When power fails, a pin rises beside the motor shaft of a robot's wrist joint and must catch this piece, which then holds the shaft by friction. Measured from the shaft's axis, the shaft is 17 mm across and two greased spacers, 24 mm across, squeeze the piece with 108 N at a friction of 0.10 or more. The pin's head is 9 mm across, centred at radius 29; it starts 0.5 mm below the piece and rises 2.1 mm in about 5 ms. A fixed guard stands at radius 28.8, and three fixed hexagonal posts, 4.5 mm across flats, are centred at radius 30.5. The shaft must hold 0.08 N m and may turn a third of a turn before it is caught. At worst the piece is stopped dead from 3,030 rpm. It works inside a closed, lightly greased housing, and 9,000 are made a year.

Only this piece stops dead, since the shaft slips on inside it. So it should be light, and its arms should spring. It is blanked from 1.1 mm 42CrMo4 and hardened.

Three spokes use up the third of a turn allowed. Pin and spoke block 19° of each 120°, which leaves 5.5 ms at 3,030 rpm for the pin to rise. Four spokes would leave 3.9 ms, too short.

The spokes taper from 6.5 to 2.2 mm, so the bending is spread along them. A dead stop is estimated at 340 N on the tip's flank. Where the spoke is 4.2 mm wide, 7.7 mm from the contact, that gives 6 × 308 × 7.7 / (1.1 × 4.2²) = 730 MPa, to be tested. Pointed tips meet the pin with a flat flank, and 4 mm fillets ease the roots.

The 24 mm hub matches the spacers. It slips at 108 × 0.10 × 2 × 10.3 = 220 N mm, nearly three times the need. Its tips, at radius 27.5, clear the guard by 1.3 mm and the posts, should a corner point inward, by 30.5 − 2.6 − 27.5 = 0.4 mm.

The part in build123d (millimetres):

```python
"""Small brake star."""

import math
from build123d import *

WRIST_LENGTH = 94.65


class Joint:
    """What both sizes share, and the heights of the stack behind the motor."""
    stock, draft, wall_draft = 0.5, 0.7, 1.5  # die casting
    pilot_depth, pilot_play, side_screw_z, side_slot = 4, 0.04, 2.7, 3.1
    close_play, seat_play, bearing_grip, seal_grip, grommet_grip, stretch = 0.02, 0.01, 0.003, 0.1, 0.25, 0.75  # on the radius
    flat_play = 0.08  # between each of the shaft's flats and the wave generator's
    preload_h = 0.9  # the wave washer that lets the front bearing float, as fitted
    ledge_t, ledge_w, clamp_t, nip, clamp_land = 1, 1.5, 1, 0.1, 3  # the rear bearing locates the shaft both ways: a ring clamps it on the plate's ledge
    seal_lip, seal_press = 1, 0.3  # the flat ring's lip, and how far the housing's mouth bends it
    lip, bead, gasket, squeezed = 3, 1.5, 2.5, 1.7  # the foam takes up the tolerance of the standoffs
    shim, gap, star_teeth, wave_turns = 0.5, 0.5, 3, 3
    spigot, disc, head, ring = 1.5, 1, 3, 1.6
    middle_standoff, board = 10, 1.6
    post_thread = 7

    def __init__(self):
        self.seat = Plane((0, 0, self.seat_z)).rotated((0, -self.slope, 0))  # where the lid bears
        self.rim_plane = self.seat.offset(-self.squeezed)
        self.bolt_slot, self.side_slot_r = self.bolt + 0.3, self.r - 16.5
        self.seat_r, self.journal_r = self.bearing_r + self.seat_play, self.shaft_r + self.bearing_grip  # H7 and k5
        self.flat_r = self.cam_flats / 2 - self.flat_play
        self.plate_top = self.plate_z + self.plate_t
        self.front_bearing_z = self.front_seat_z + self.preload_h
        self.clamp_z, self.clamp_r = self.rear_bearing_z + self.bearing_w, self.clamp_screw_r + self.clamp_land
        self.lower_clip_z = self.clamp_z + self.shim
        self.wave_z = self.lower_clip_z + self.clip_t
        self.star_z = self.wave_z + self.wave_h + self.shim
        self.upper_clip_z = self.star_z + self.star_t + self.shim
        self.groove_w, self.grooves = self.clip_t + 0.1, (self.lower_clip_z, self.upper_clip_z - 0.1)
        self.flats_z, self.hub_z = self.star_z - self.shim - self.gap, self.upper_clip_z + self.clip_t
        self.mount_z = self.plate_top + self.lower_standoff
        self.mount_top = self.mount_z + self.mount_t
        self.shaft_end = self.mount_z - self.head - self.gap
        self.ring_z = self.mount_top + self.head + 0.8
        self.tube_end = self.ring_z + self.ring
        self.board_z = self.mount_top + self.middle_standoff
        self.board_top = self.board_z + self.board
        self.pin_head = self.star_z - self.gap - self.plate_top
        self.stroke = self.star_t + 2 * self.gap
        self.spring_z = self.plate_top - self.pin_stem - self.spring_fitted
        self.cord_room = 0.75 * self.cord  # depth of an O-ring's groove

    def on_seat(self, r, rise=0.0):
        """An oval round the barrel, parallel to the lid's seat: x and z of its back, x and z of its front, and its half width."""
        fall = r * math.tan(math.radians(self.slope))
        return -r, self.seat_z + rise - fall, r, self.seat_z + rise + fall, r


class Small(Joint):
    name, r, wall, gate = "Small", 37.5, 2.5, 12
    branch_z = 49
    branch_x = WRIST_LENGTH - branch_z
    mouth_z, seat_z, slope, top = 7.5, 73, 24, 100
    crotches, blend = (3.5, 1), 16
    # connection: four M3 to a side
    bolt, bolt_r, bolts, bolt_length, bolt_thread = 3, 30.5, (45, 75, 105, 135, 225, 255, 285, 315), 10, 7.5
    hexagon, hex_head, washer_r, washer_t = 5.5, 2, 3, 0.5
    rim, pilot_r, pilot_bore, keyhole, twist, rib = 3, 26.5, 17.5, 6.8, 12, 6.5
    slide_r, slide_top, mouth_depth = 34.1, 9, 13.5
    # lid
    lid_rows = (-37, 88, 37.3, 97, 37.2), (-36.8, 104, 36.8, 104, 36.8), (-34.5, 105, 34.5, 105, 34.5), (-27, 105.2, 27, 105.2, 27)
    lid_room = (-35.2, 87.5, 35.5, 96, 35.4), (-35, 102.3, 35, 102.3, 35), (-33.3, 103.2, 33.3, 103.2, 33.3), (-27, 103.4, 27, 103.4, 27)
    lid_wall, panels = 1.8, ((140, 24, 87), (175, 10, 93), (196, 24, 87))  # start angle, width, top
    post_r, posts, upper_standoffs, lower_standoff = 30.5, (60, 180, 300), (8, 8, 8), 15
    # strain wave gear size 14
    gear_r, gear_z, spline_r, spline_w, teeth_r, race_r, race_z, hat_z, bulkhead_z = 35, 9.5, 25, 6, 17.8, 26.5, 17.5, 29, 31.5
    gear_screw_r, gear_screws, gear_screw_length, gear_thread = 32, tuple(range(20, 360, 40)), 20, 7
    out_screw_r, out_screws, out_screw_length, out_screw_z = 22, tuple(22.5 + a for a in range(0, 360, 45)), 20, 3
    hub_r, grease_r, rib_top = 26.7, 14, 43
    cord, cord_groove, flange_o_ring, housing_o_ring = 1, 1.5, 36, 57
    # motor, its shaft in two 6803 bearings, and the wire tube
    shaft_r, shaft_bore, nose_r, cam_r, cam_flats, rotor_bore = 8.5, 6, 7, 8, 14.6, 9.5
    nose_groove_r, preload_t, preload_free = 6.7, 0.3, 1.4  # 20 N on the bearings
    bearing, bearing_r, inner_ring_r, bearing_w, front_seat_z, rear_bearing_z = "6803", 13, 9.95, 5, 28.5, 52.5
    clamp_bore, clamp_screw_r, clamp_screws = 12.2, 16.5, (60, 180, 300)  # 40 N
    seal_r, seal_w, seal_z, nose_seal_r, floor_z = 11.5, 3, 24.5, 10, 34.5
    stator_r, stator_bore, stack_z, stack, winding = 25, 14.5, 38, 13, 3
    plate_r, plate_z, plate_t, plate_hub_r, notch_r = 33.7, 56, 3, 15, 7
    tube_r, tube_bore, tube_seat = 5.5, 4, 5
    # brake: 108 N on the greased star, which slips at 0.22 to 0.33 N m; with the gear's friction that holds 32 to 48 N m
    clip_t, groove_r, washer_out, washer_flats = 1, 8.1, 12, 15.6
    wave_b, wave_t, wave_h, wave_free = 2.6, 0.35, 2.7, 5  # 47 N/mm
    star_r, star_t, spoke_root, spoke_knee, root_fillet = 27.5, 1.1, 6.5, 2.2, 4  # 0.04 J, 340 N and 730 MPa
    tip_angle, tip_r = 25, 0.6
    pin_r, pin_angle, pin_d, pin_head_d, pin_stem = 29, 140, 4, 9, 13
    spring_d, spring_wire, spring_coils, spring_fitted, spring_free = 3.6, 0.3, 10, 5, 9  # 0.9 N with the pin down, 0.45 N with it up
    solenoid_r, solenoid_top, solenoid_ear, plunger_r = 4.5, 7, (-5, 7), 1
    # encoders and board
    disc_r, mount_r, mount_t, board_r, rise_r, board_hole, board_notch_r = 19, 28, 1.5, 32, 31, 5, 36
    guard_r, guard_w, pegs = 28.8, 10, ()
    motor_angle, motor_head_angle, output_head_angle = 270, 90, 222
    rated, peak, wire_grip = 11, 28, 1.2
    motor_wire, motor_pitch, motor_amps, lead_r, tie_r = "AWG24 silicone", 1.4, 2, 31.9, 32.2
    lengths = {"motor": (22, 27), "brake": 11, "motor encoder": 28, "output encoder": 24, "tie": 27, "grommet": 15, "twist": 120}


SMALL = Small()
s = SMALL

root, slope = s.washer_out - 1, math.radians(s.tip_angle)
apex = s.star_r + s.tip_r * (1 / math.sin(slope) - 1)
knee = apex - s.spoke_knee / 2 / math.tan(slope)
with BuildPart() as piece:
    with BuildSketch() as outline:
        Circle(s.washer_out)
        with PolarLocations(0, s.star_teeth):
            Polygon((root, -s.spoke_root / 2), (knee, -s.spoke_knee / 2), (apex, 0), (knee, s.spoke_knee / 2), (root, s.spoke_root / 2), align=None)
        fillet([v for v in outline.vertices() if abs(Vector(v).length - s.washer_out) < 0.01], s.root_fillet)
        fillet([v for v in outline.vertices() if Vector(v).length > s.star_r], s.tip_r)
        Circle(s.shaft_r + 0.08, mode=Mode.SUBTRACT)
    extrude(amount=s.star_t)

result = piece.part
```
